- Base of a 45 mm wide three-phase overload relay, at most 160 g, that hangs on a contactor. 200,000 a year.
- Datum (x, y, z in mm): mid-width, front face, underside.
- Contactor: two hooks, 3 wide, at x ±14, gripping 6.5 behind the rear face (y 50).
- Rail adapter: rib 25.2 long, 2.2 square, lower front edge.
- Heated strips: x −17.4, −6.6, 4.2; y 33.5. Tips at z 2 swing −1 to +4.5. Each hangs on a 1 thick tang, y 42.2–47.5.
- Unheated strip: x 16, y 44.2.
- Two slides cross at z 2.4–3.4.
- Terminals: x −17, −4.7, 7.6, 17.5; y 9.3, z 28.5. Leg and upright 9.4 apart; 1.2 N m.
- Switch housing drops in to z 41.5; three covers close the rest.
- Calibration screwdriver: from behind, x 14.2, z 32.85.
- Conductors to the contactor: three 1.8 pins, x −16.95, −6.15, 4.65, and a 1.6 wire, x 19.4, leave through the rear wall at z 39. A 1.6 coil pin, x 19.4, z 48.7, runs back to y 73.5 and needs a shroud.
- Link pin, in the switch housing: x 14.2, z 38.5. The base stops its front end, y 29.3.
- 690 V; heaters about 165 °C.

One insulating base has to part three live strips and hold their roots still beside heaters at about 165 °C. PA6-GF30 V0 melts near 220 °C. It is injection moulded, with side cores for the wire entries, hooks and snap windows.

- **Bays:** partitions, 1 mm thick at their lower edge, make four bays. Each heated strip hangs about 0.9 mm left of its bay's middle, because it swings to the right.
- **Slides:** the partitions end at z 3.6, so the slides pass 0.2 mm beneath them.
- **Strip seats:** slots 9 mm deep and 0.94 mm wide grip the 1 mm tangs, so the roots cannot rock.
- **Terminal seats:** 1.2 N m over 9.4 mm is about 130 N sideways at leg and upright. Both sit in slots 0.06 mm too narrow for them.
- **Calibration:** a 3.2 mm hole in the rear wall lets the closed relay be adjusted.
- **Closing:** moulded windows, ledges and catches take the other housing and the covers without screws.

CAD program (CadQuery, mm):

```python
"""Main housing."""

import cadquery as cq

DRAFT, WALL, RIB, PLAY, GRIP, BARB = 0.55, 1.2, 1.0, 0.2, 0.06, 0.6
SIDES = (-1, 1)
WIDTH, DEPTH = 45, 50
HALF, INNER = WIDTH / 2, 21.4
STEP_Z = 41.5
SEAM_Z = 45
RIM_Z = 61.5
BAND_Y, TIER_Y, BACK_Y = -1.2, 13.5, 61
SEAM_Y = 31
BAND_Z, SCOOP_Y, SCOOP_Z = 27.6, 1, (16, 21)
FOOT_X, FOOT_RELIEF_X, FOOT_SIZE = 12.6, 7.5, 2.2
STRIP_X, STRIP_Y, STRIP_Z = (20.3, 21.8), 55.7, (15, 20.6)
EAR_Y, EAR_Z, SPUR_Z = 60.5, (54, 57, 59.2), (51.5, 54.8)
HOOK_X, HOOK_W, HOOK_Y, HOOK_Z = 14, 3, (56.5, 59.5), (1.2, 4.8, 6.6, 9.3)
LOW_WINDOW_X, LOW_WINDOW_W, LOW_WINDOW_Z = 18.2, 4, (5.2, 6.7)
LOW_WINDOW_Y = ((0, 1.5), (DEPTH - 1.4, DEPTH))
CLIP_Y = (19.5, 45)
CLIP_W = 2.4
LEDGE = 0.8
CATCH_Y, CATCH_W, CATCH_Z = 58.8, 1.6, (62.3, 63.8)
CATCH_X = (20.3, 20.7, 21.5)  # barb, inner and outer face; the side wall, free for 20 mm, springs outward
LID_HOOK_X, LID_HOOK_Y, LID_HOOK_Z, LID_SLOT_W = (-10.75, 1.55), 6.5, 35.5, 2.1
LOAD_PITCH, AUX_PITCH = 12.3, 8.7
LOAD_X = [-17 + k * LOAD_PITCH for k in range(3)] + [17.5]
AUX_X = [k * AUX_PITCH for k in range(-2, 3)]
LOAD_Y, LOAD_Z, LOAD_ENTRY_Z = 9.3, 28.5, (29.3, 34.7)
AUX_Y = 24.5
CELL_W = 7.9
SEAT_H = 3
WELL_D, WELL_Z = 5.6, STEP_Z - 0.9  # the switch housing's screw wells, which dip into the partitions
TERMINAL_T = 1
TERMINAL_W = 6.2
TERMINAL_Y = (-5.2, 5.2)
LEG_W = 5
LEG_H = 3.5
SCREW_D = 3
CLAMP_L = 6.4
BAY_X = ((-INNER, -11.6), (-10.6, -0.8), (0.2, 9.9), (10.9, INNER))
FORE_X = ((-INNER, -13.1), (-12.1, BAY_X[1][1]), *BAY_X[2:])  # the bays under the load terminals
BAY_Y, BAY_Z, DECK_Y, DECK_Z = (15.8, DEPTH - WALL), 3.6, 41, LOAD_Z + SEAT_H
POLE_PITCH = 10.8
POLE_Y = 33.5
POLE_X = [-17.4 + k * POLE_PITCH for k in range(3)]
BIMETAL_T = 0.9
BRACKET_T = 1
TANG_Y = (8.7, 14)
TANG_L = 9
PIN_D = 1.8
WIRE_D = 1.6
PIN_Z = 48.7
PIN_END = 72
EXIT_Z = 39
WIRE_X = 19.4
SHROUD_Y, SHROUD_Z, SHROUD_PAD_Y = (54.7, 60.5, 64.5), (46.6, 51.8), (52, 59)
PIVOT_X = 14.2
LINK_Z = 38.5
LEVER_Z = 32.5
LINK_PIN_Y = 29.3
ECCENTRIC = 0.35
ACCESS_D = 3.2
CLIP_X = [BAY_X[k][1] - LEDGE - PLAY / 2 for k in (0, 2)]
PIN_X = [x + (PIN_D - BIMETAL_T) / 2 for x in POLE_X]


def about(middle, size):
    return middle - size / 2, middle + size / 2


def facing(x, y, z):
    """A workplane at (x, y, z[0]) that faces z[1]."""
    return cq.Workplane(cq.Plane((x, y, z[0]), (1, 0, 0), (0, 0, 1 if z[1] > z[0] else -1)))


def pad(x, y, z, draft=DRAFT):
    """A block over the spans x, y and z, narrowing by the draft from z[0] to z[1]."""
    plane = facing(sum(x) / 2, sum(y) / 2, z)
    return plane.rect(x[1] - x[0], y[1] - y[0]).extrude(abs(z[1] - z[0]), taper=draft)


def boss(x, y, d, z, draft=DRAFT):
    return facing(x, y, z).circle(d / 2).extrude(abs(z[1] - z[0]), taper=draft)


def prism(axis, span, corners):
    """An outline in the two other coordinates, extruded over a span of the axis."""
    plane, way = {"x": ("YZ", 1), "y": ("XZ", -1), "z": ("XY", 1)}[axis]
    outline = cq.Workplane(plane).workplane(offset=way * span[0]).polyline(corners).close()
    return outline.extrude(way * (span[1] - span[0]))


def terminal_cell(body, x, y, z, front, sill, top, well):
    """Cuts a cell whose seats grip the terminal's leg and upright against the screw's torque, with room under it for the screw."""
    leg, back = (y + edge for edge in TERMINAL_Y)
    body = body.cut(pad(about(x, CELL_W), (front, back + PLAY), (top, z + SEAT_H)))
    for start, floor in ((front + PLAY, sill), (y - CLAMP_L / 2, z)):
        body = body.cut(pad(about(x, CELL_W - 0.3), (start, y + CLAMP_L / 2 + PLAY), (z + SEAT_H, floor), 0))
    body = body.cut(pad(about(x, TERMINAL_W - GRIP), (y, back), (z + SEAT_H, z), 0))
    for thick, deep in ((2 * TERMINAL_T, TERMINAL_T), (TERMINAL_T, LEG_H + 0.1)):
        body = body.cut(pad(about(x, LEG_W - GRIP), (leg, leg + thick), (sill, z - deep), 0))
    return body.cut(boss(x, y, SCREW_D + TERMINAL_T + 2 * PLAY, (z, well)))


back, cell_z = DEPTH - WALL, LOAD_Z - WALL
housing = prism("x", (-HALF, HALF), [
    (0, 0), (DEPTH, 0), (DEPTH, EAR_Z[0]), (STRIP_Y, EAR_Z[1]), (EAR_Y, EAR_Z[2]), (EAR_Y, RIM_Z), (SEAM_Y, RIM_Z),
    (SEAM_Y, SEAM_Z), (TIER_Y, SEAM_Z), (TIER_Y, STEP_Z), (BAND_Y, STEP_Z), (BAND_Y, BAND_Z), (0, BAND_Z)])
housing = housing.edges("|Z").filter(lambda edge: edge.Center().y < 0.1).fillet(0.5)

# Guide strips for the contactor; the switch housing drops in between the side walls
strips = prism("x", about(0, 2 * STRIP_X[1]), [
    (DEPTH, STRIP_Z[0]), (DEPTH + 2, STRIP_Z[0] + 0.3), (STRIP_Y, STRIP_Z[1]), (STRIP_Y, RIM_Z), (DEPTH, RIM_Z)])
spur = prism("x", (-STRIP_X[1], -STRIP_X[0]), [
    (DEPTH, SPUR_Z[0]), (EAR_Y, SPUR_Z[0]), (EAR_Y, SPUR_Z[1]), (DEPTH, SPUR_Z[1])]).edges("|X").fillet(0.5)
housing = (
    housing.union(strips)
    .union(spur)
    .cut(prism("z", (0, STEP_Z), [
        (-STRIP_X[0], DEPTH), (STRIP_X[0], DEPTH), (STRIP_X[0] + PLAY, BACK_Y), (-STRIP_X[0] - PLAY, BACK_Y)]))
    .cut(pad(about(0, 2 * (INNER + PLAY)), (0, back), (RIM_Z, STEP_Z)))
    .cut(pad(about(0, 2 * STRIP_X[0] + PLAY), (0, BACK_Y), (RIM_Z, STEP_Z)))
)

# Three pole bays and one for the compensator
housing = housing.cut(pad((-INNER, INNER), (WALL + 0.1, back), (0, BAY_Z)))
for spans in zip(FORE_X, BAY_X):
    fore, bay = ((max(left, -INNER + 0.1), min(right, INNER - 0.1)) for left, right in spans)
    room = (
        pad((bay[0], fore[1]), (0, back - 0.1), (BAY_Z, DECK_Z))
        .union(pad(fore, (0, BAY_Y[0] - RIB), (BAY_Z, DECK_Z)))
        .union(pad(bay, (BAY_Y[0], back - 0.1), (BAY_Z, DECK_Z)))
        .intersect(prism("x", (-HALF, HALF), [
            (WALL + 0.2, BAY_Z), (WALL + 0.35, SCOOP_Z[0]), (WALL + SCOOP_Y, SCOOP_Z[1]), (WALL + SCOOP_Y + 0.1, cell_z),
            (BAY_Y[0], cell_z), (BAY_Y[0] + 0.2, DECK_Z), (DEPTH, DECK_Z), (DEPTH, BAY_Z)]))
        .union(pad(bay, BAY_Y, (STEP_Z, DECK_Z)))
        .cut(pad((-HALF, BAY_X[2][1]), (DECK_Y, DEPTH), (DECK_Z, DECK_Z + WALL), 0))
    )
    housing = housing.cut(room)
housing = housing.cut(pad((AUX_X[0], AUX_X[4]), about(AUX_Y, WELL_D + 2 * PLAY), (STEP_Z, WELL_Z - PLAY), 0))
for x, pin in zip(POLE_X, PIN_X):  # a deep seat grips each bracket, and a slot its pin
    seat = x - (BIMETAL_T + BRACKET_T) / 2
    housing = (
        housing.union(pad(about(seat, BRACKET_T + 2 * WALL), (DECK_Y, back), (DECK_Z + WALL, DECK_Z + SEAT_H), 0))
        .union(pad(about(seat, BRACKET_T + 2 * WALL), (DECK_Y, back), (DECK_Z, DECK_Z + SEAT_H - TANG_L)))
        .cut(pad(about(seat, BRACKET_T - GRIP), [POLE_Y + y for y in TANG_Y], (DECK_Z + SEAT_H - TANG_L, DECK_Z + SEAT_H), 0))
        .cut(pad(about(pin, PIN_D), (back - 1, DEPTH + 1), (STEP_Z, EXIT_Z - PIN_D / 2)))
        .cut(pad((x - 2.3, x + 3.4), (LOAD_Y + TERMINAL_Y[1] - PLAY, BAY_Y[0] + 1), (STEP_Z, DECK_Z)))
    )
housing = (
    housing.cut(pad(about(WIRE_X, WIRE_D + PLAY), (back - 1, DEPTH), (STEP_Z, EXIT_Z - WIRE_D / 2), 0))
    .cut(pad(about(WIRE_X, WIRE_D + 2 * PLAY), (TIER_Y, BAY_Y[0] + 1), (STEP_Z, DECK_Z)))
    # keeps the link pin in
    .union(pad((BAY_X[3][0] - RIB / 2, PIVOT_X + RIB), (LINK_PIN_Y - WALL, LINK_PIN_Y - PLAY), (DECK_Z, LINK_Z + RIB)))
)
# the closed relay is calibrated through this hole
access = cq.Workplane("XZ", origin=(PIVOT_X, DEPTH, LEVER_Z + ECCENTRIC)).circle(ACCESS_D / 2).extrude(2 * WALL)
housing = housing.cut(access)
for x in CLIP_X:  # ledges for the clips of the switch housing
    housing = (
        housing.union(pad((x + PLAY / 2, x + LEDGE + PLAY), about(CLIP_Y[0], CLIP_W + RIB), (DECK_Z, DECK_Z + 2 * WALL), 0))
        .cut(pad((x - WALL - BARB, x + PLAY / 2), about(CLIP_Y[1], CLIP_W + PLAY), (DECK_Z, DECK_Z + WALL), 0))
    )
# bar for the terminals' legs
housing = housing.union(pad((-INNER, INNER), (LOAD_Y + TERMINAL_Y[0] - RIB, LOAD_Y - 2.4), (cell_z, LOAD_Z - LEG_H)))
for x in LID_HOOK_X:
    housing = (
        housing.cut(pad(about(x, LID_SLOT_W), (0.2, LID_HOOK_Y), (STEP_Z, LID_HOOK_Z)))
        .cut(pad(about(x, LID_SLOT_W), (LID_HOOK_Y + WALL, TIER_Y - PLAY), (STEP_Z, LID_HOOK_Z + WALL)))
        .cut(pad(about(x, LID_SLOT_W), (2 * WALL, TIER_Y - PLAY), (LOAD_Z - LEG_H, LID_HOOK_Z)))
    )

# Load terminals and the scooped front
housing = housing.cut(prism("x", (-INNER, INNER), [(0, SCOOP_Z[0]), (SCOOP_Y, SCOOP_Z[1]), (SCOOP_Y, BAND_Z), (0, BAND_Z)]))
for x in LOAD_X:
    housing = terminal_cell(housing, x, LOAD_Y, LOAD_Z, 0.2, LOAD_ENTRY_Z[0], STEP_Z, cell_z)
    housing = housing.cut(pad(about(x, CELL_W), (BAND_Y, WALL), LOAD_ENTRY_Z, 0))
for x in LOAD_X[:3]:
    housing = housing.cut(pad(about(x, CELL_W), (BAND_Y, SCOOP_Y), (BAND_Z, LOAD_ENTRY_Z[0]), 0))

# Foot rib for the stand-alone adapter
foot = pad((-FOOT_X, FOOT_X), (-FOOT_SIZE, 0), (0, FOOT_SIZE), 0).faces("<Y").edges(">Z").chamfer(0.5)
housing = housing.union(foot).cut(pad((-FOOT_RELIEF_X, FOOT_RELIEF_X), (-FOOT_SIZE, 0), (0, 0.6), 0))

for side in SIDES:  # contactor hooks, snap windows, catches for the face cover
    root, tip = about(side * HOOK_X, HOOK_W), about(side * HOOK_X, HOOK_W - 0.3)
    hook = prism("x", root, [
        (DEPTH, HOOK_Z[1]), (HOOK_Y[0], HOOK_Z[1]), (HOOK_Y[0] + 0.1, HOOK_Z[0] + 0.5), (HOOK_Y[0] + 0.6, HOOK_Z[0]),
        (HOOK_Y[1] - 0.4, HOOK_Z[0]), (HOOK_Y[1], HOOK_Z[1]), (HOOK_Y[1], HOOK_Z[2]), (DEPTH, HOOK_Z[3])])
    hook = hook.intersect(prism("z", (0, HOOK_Z[3]), [
        (root[0], DEPTH), (root[1], DEPTH), (tip[1], HOOK_Y[1]), (tip[0], HOOK_Y[1])]))
    housing = housing.union(hook)
    for y in LOW_WINDOW_Y:
        housing = housing.cut(pad(about(side * LOW_WINDOW_X, LOW_WINDOW_W), y, LOW_WINDOW_Z, 0))
    barb, inner, outer = CATCH_X
    housing = housing.union(prism("y", about(CATCH_Y, CATCH_W - PLAY), [(side * x, z) for x, z in (
        (outer, RIM_Z), (inner, RIM_Z), (inner, CATCH_Z[0]), (barb, CATCH_Z[0]),
        (barb, CATCH_Z[0] + 0.4), (inner + 0.1, CATCH_Z[1] - 0.1), (outer, CATCH_Z[1] - 0.1))]))

# Shroud of the coil pin
low, high = SHROUD_Z
shroud = (
    pad((2 * WIRE_X - HALF, HALF), SHROUD_Y[::2], (low, high))
    .intersect(prism("x", (0, HALF), [
        (SHROUD_Y[0], low), (SHROUD_Y[1], low), (SHROUD_Y[2], PIN_Z - 1.6), (SHROUD_Y[2], PIN_Z + 1.6),
        (SHROUD_Y[1], high), (SHROUD_Y[0], high)]))
    .cut(pad(about(WIRE_X, WIRE_D + PLAY), (DEPTH, PIN_END), (high, PIN_Z - WIRE_D / 2)))
)
housing = (
    housing.union(shroud)
    .union(pad((STRIP_X[0] + PLAY, HALF), SHROUD_PAD_Y, (low, high), 0))
    .union(pad(STRIP_X, (STRIP_Y, SHROUD_PAD_Y[1]), (low, low - WALL), 0))
    .cut(pad((STRIP_X[1], HALF), (SHROUD_Y[0], SHROUD_PAD_Y[1]), about(PIN_Z, RIB), 0))
)

result = housing
```
